- Ends a jointed arm, holds its locking rope, and carries an air gripper square to the last joint's axis.
- Datum: the joint face. Its mate is 19 mm across with 36 radial teeth, 0.7 mm high, and a centring bore 10.4 mm wide and 3.1 mm deep.
- Rope anchor: a 5 mm nose inside a 6.4 mm coil, reaching the datum, then a button 9.4 mm across and 13 mm long. It goes in from the far end and pulls up to 2.4 kN towards the joint.
- Gripper: flat shoulder 15 mm wide, pilot 13.9 x 3 mm, 10 mm shank reaching 19 mm from the shoulder, with a nut 13.7 mm over corners at its end.
- An M5 screw in the shank's end, on an 18 x 2 mm washer, clamps with 2 kN. Eased, the gripper must roll.
- Gripper axis: within 30 mm of the datum.
- 1200 a year.

Teeth, neck and seat face different ways, so one investment casting in 304 replaces several set-ups. It is gated on the gripper's seat, where the pilot's hole is drilled afterwards.

The anchor sets the length. It seats 5 mm behind the datum and ends at 18 mm. The gripper's 14 mm bore must start beyond that, so its axis lies at 25.5 mm and the bore begins at 18.5 mm.

The end is a 28 mm ball with flats 21 mm apart. The shank reaches 19 mm, so it stops 2 mm short of the far flat and the screw can clamp. The near bore guides the pilot, and the far one guides the nut's corners. The seat is a ring from 7.3 to about 8.5 mm radius. The 15 mm shoulder covers about 47 mm² of it, so 2 kN gives 43 MPa.

The anchor enters through a 14 mm bore in the ball's end and a 13 mm bore in the neck. A 10 mm spigot centres the joint. An upright 14.5 mm bore and two neck windows take out metal.

The model, in CadQuery:

```python
"""Head. The toothed face lies on x = 0; the gripper seats on the flat at +y."""

import math
import cadquery as cq

RING_D = 19
RING_T = 2.8  # from the teeth's middle plane to the back of the mate's ring; the head's own ring has HEAD_RING_T
RING_R = 0.4
TEETH = 36
TOOTH_H = 0.7  # at the rim
TOOTH_TIP = 0.3  # flat of the crests, over the middle plane
RECESS_D, RECESS_SLOPE = 11.4, 40  # inside the teeth
SPIGOT_D = 10
SPIGOT_L = RING_T  # flush with the back of the next ring; it stays in its socket when one joint takes all the slack
LEAD_IN = 0.3
POCKET_R = 0.5  # in the corners of cast pockets
COIL_BORE = 6.8  # through the spigot
BELL_D, BELL_L = 7.6, 1.4  # its mouth clears the coil's bend at any turn of the joint
CAST_R = 0.8
NOSE_L = 5
HEAD_REACH = 25.5  # toothed face to the ball's centre
HEAD_RING_T = 3.8
NECK_D = 17.4
BALL_D = 28
BALL_AF = 21
BALL_EDGE_R = 2
BALL_BORE = 14.5
BALL_SIDE_BORE = 14
ANCHOR_SEAT = NOSE_L
NECK_BORE = 13
NECK_WINDOW_TO, NECK_WINDOW_H = 13, 10.4
NECK_WINDOW_FLOOR = 3.5  # from the axis
NECK_TAB_TO, NECK_TAB_H = 10.4, 6  # a tab of the ring lies in each window; ring and ball are one casting


def cos(degrees):
    return math.cos(math.radians(degrees))


def tan(degrees):
    return math.tan(math.radians(degrees))


def tooth_gaps():
    """What a face on z = 0 loses to become a face coupling: all flanks point to the centre, so that any two faces mesh."""
    rise, half, past = TOOTH_H / RING_D, 180 / TEETH, 1.3

    def section(r):
        side, top = past * r * tan(half), -rise * r + past * rise * r * (1 + 1 / cos(half))
        return [(0, -rise * r), (side, top), (-side, top)]

    inner, outer = RECESS_D / 2 - 0.2, RING_D / 2 + 0.5
    gap = (
        cq.Workplane("YZ", origin=(inner, 0, 0))
        .polyline(section(inner)).close()
        .workplane(offset=outer - inner)
        .polyline(section(outer)).close()
        .loft(ruled=True)
        .val()
    )
    recess = cq.Solid.makeCone(
        RECESS_D / 2,
        RECESS_D / 2 + 2 * TOOTH_H / tan(RECESS_SLOPE),
        2 * TOOTH_H,
        cq.Vector(0, 0, -TOOTH_H / 2),
    )
    gaps = [gap.rotate(cq.Vector(0, 0, 0), cq.Vector(0, 0, 1), i * 360 / TEETH) for i in range(TEETH)]
    return cq.Workplane(obj=recess.fuse(*gaps).clean())


def spigot():
    """Centres a joint; it stands on the face z = 0."""
    return (
        cq.Workplane("XY", origin=(0, 0, -TOOTH_H))
        .circle(SPIGOT_D / 2)
        .extrude(SPIGOT_L + TOOTH_H)
        .faces(">Z").edges()
        .chamfer(LEAD_IN)
    )


def throat(depth):
    """The coil's way through a spigot, and on under the face z = 0."""
    return (
        cq.Workplane("XZ")
        .polyline([
            (0, -depth),
            (COIL_BORE / 2, -depth),
            (COIL_BORE / 2, SPIGOT_L - BELL_L),
            (BELL_D / 2, SPIGOT_L),
            (0, SPIGOT_L),
        ])
        .close()
        .revolve(360, (0, 0), (0, 1))
    )


def ring(thick):
    """The blank of a toothed ring, under the face z = 0."""
    return (
        cq.Workplane("XY", origin=(0, 0, -thick))
        .circle(RING_D / 2)
        .extrude(thick + TOOTH_TIP)
        .faces("<Z").edges()
        .fillet(RING_R)
    )


FACE_IN = cq.Location(cq.Plane((0, 0, 0), (0, 0, 1), (-1, 0, 0))) * cq.Location(
    cq.Vector(0, 0, 0), cq.Vector(0, 0, 1), 180 / TEETH
)


def ball_bore(d, start):
    """Out of the ball along z, with a chamfer at the flat."""
    flat = BALL_AF / 2
    return (
        cq.Workplane("XZ")
        .polyline([
            (0, start),
            (d / 2, start),
            (d / 2, flat - LEAD_IN),
            (d / 2 + 2 * LEAD_IN, flat + LEAD_IN),
            (0, flat + LEAD_IN),
        ])
        .close()
        .revolve(360, (0, 0), (0, 1))
    )


def neck_tab():
    return (
        cq.Sketch()
        .push([((RING_T + NECK_TAB_TO) / 2, 0)])
        .rect(NECK_TAB_TO - RING_T, NECK_TAB_H)
        .reset()
        .vertices(">X")
        .fillet(CAST_R)
        .reset()
    )


def neck_window(reach):
    """A U round the ring's tab, through the neck's wall at -y."""
    outline = (
        cq.Sketch()
        .push([((HEAD_RING_T + NECK_WINDOW_TO) / 2, 0)])
        .rect(NECK_WINDOW_TO - HEAD_RING_T, NECK_WINDOW_H)
        .reset()
        .vertices()
        .fillet(POCKET_R)
        .reset()
    )
    floor = (0, -NECK_WINDOW_FLOOR, 0)
    tab = cq.Workplane("XZ", origin=floor).placeSketch(neck_tab()).extrude(reach)
    return cq.Workplane("XZ", origin=floor).placeSketch(outline).extrude(reach).cut(tab)


centre = (HEAD_REACH, 0, 0)
tabs = (
    cq.Workplane("XZ")
    .placeSketch(neck_tab())
    .extrude(RING_D, both=True)
    .intersect(cq.Workplane("YZ").circle(RING_D / 2).extrude(HEAD_REACH))
)
hollow = (
    cq.Workplane("YZ", origin=(ANCHOR_SEAT, 0, 0))
    .circle(NECK_BORE / 2)
    .extrude(HEAD_REACH - ANCHOR_SEAT)
    .faces("<X").edges()
    .fillet(CAST_R)
)
flats = (
    cq.Workplane("XY")
    .box(2 * BALL_D, BALL_AF, BALL_AF, centered=(False, True, True))
    .translate((HEAD_REACH + BALL_AF / 2 - 2 * BALL_D, 0, 0))
)
neck = cq.Workplane("YZ", origin=(RING_T, 0, 0)).circle(NECK_D / 2).extrude(HEAD_REACH - RING_T)

head = (
    cq.Workplane("XY")
    .sphere(BALL_D / 2)
    .rotate((0, 0, 0), (0, 1, 0), 90)
    .translate(centre)
    .intersect(flats)
    .faces("%PLANE").edges()
    .fillet(BALL_EDGE_R)
    .union(neck)
    .union(tabs)
)

# upright bore, right through
head = head.cut(ball_bore(BALL_BORE, -1).translate(centre))
head = head.cut(ball_bore(BALL_BORE, 0).rotate((0, 0, 0), (1, 0, 0), 180).translate(centre))
for facing in ((1, 0, 0), (0, -1, 0), (0, 1, 0)):
    side = cq.Location(cq.Plane(origin=centre, normal=facing))
    head = head.cut(ball_bore(BALL_SIDE_BORE, 1).val().moved(side))

head = (
    head.union(ring(HEAD_RING_T).val().moved(FACE_IN))
    .cut(tooth_gaps().val().moved(FACE_IN))
    .union(spigot().val().moved(FACE_IN))
    .cut(throat(ANCHOR_SEAT).val().moved(FACE_IN))
    .cut(hollow)
)

window = neck_window(RING_D)
head = head.cut(window).cut(window.rotate((0, 0, 0), (1, 0, 0), 180))

result = head
```
